A bench welding positioner stands on two upright side plates, and a tilting cradle hangs between them. This part ties the plates together low down.
- Hold the plates' inner faces 300 mm apart. The cradle has only 0.4 mm of end play at each side, so the length must repeat from piece to piece.
- Each plate is 4 mm thick and has a 9 mm hole for an M8 screw, put in from outside with a 1.6 mm washer.
- Keep the frame square when two people lift the 38 kg machine by its sides; allow 400 N along the part.
- Spatter and grinding dust reach it.
- 3,000 a year.

The length matters most, so the rod is bright bar, faced square to 300 mm at both ends. Free-cutting steel suits a part that is only faced, drilled and tapped, and it is blackened against rust.

The diameter is 16 mm. After the 0.5 mm chamfer, a 15 mm face bears on the plate round its 9 mm hole, a ring 3 mm wide. A 12 mm rod would leave only 1 mm. The 400 N load is small: over the 113 mm² of that ring it is 3.5 MPa.

Each end has an M8 thread 22 mm deep. An M8 x 25 screw enters 25 - 4 - 1.6 = 19.4 mm, so it clamps the plate before it reaches the end of the thread. Both ends are alike, so the rod can't be fitted the wrong way round.

The model, in build123d:

```python
"""Tie rod."""

from functools import cache
from math import radians, tan
from build123d import *

LEAD_IN = 0.5
PITCH = {3: 0.5, 4: 0.7, 5: 0.8, 6: 1, 8: 1.25}
DRILL_POINT = 140
SPAN = 300  # between the side plates
ROD_D, ROD_TAP = 16, 22
CUT = Mode.SUBTRACT


def section(*corners):
    """Half section to revolve about z. A corner is (r, z) or (r, z, chamfer)."""
    points = []
    for before, here, after in zip(corners[-1:] + corners[:-1], corners, corners[1:] + corners[:1]):
        at = Vector(*here[:2])
        points += [at + (Vector(*other[:2]) - at).normalized() * here[2] for other in (before, after)] if len(here) > 2 else [at]
    with BuildSketch(Plane.XZ) as sketch:
        with BuildLine():
            Polyline(*points, close=True)
        make_face()
    return sketch.sketch


def drill_depth(d, depth):
    """Full-diameter depth of the core hole under a blind thread."""
    return depth + 1.6 * PITCH[d]


@cache
def tapped(d, depth, point=DRILL_POINT):
    """The room of a blind tapped hole, from z = 0 down."""
    core, end = (d - PITCH[d]) / 2, -drill_depth(d, depth)
    with BuildPart() as hole:
        revolve(section((0, 0), (d / 2, 0), (d / 2, -depth), (core, -depth), (core, end), (0, end - core / tan(radians(point / 2)))), Axis.Z)
    return hole.part


with BuildPart() as rod:
    Cylinder(ROD_D / 2, SPAN)
    chamfer(rod.edges().filter_by(GeomType.CIRCLE), LEAD_IN)
    with Locations(Plane.XY.offset(SPAN / 2), Plane.YX.offset(SPAN / 2)):
        add(tapped(8, ROD_TAP), mode=CUT)

result = rod.part
```
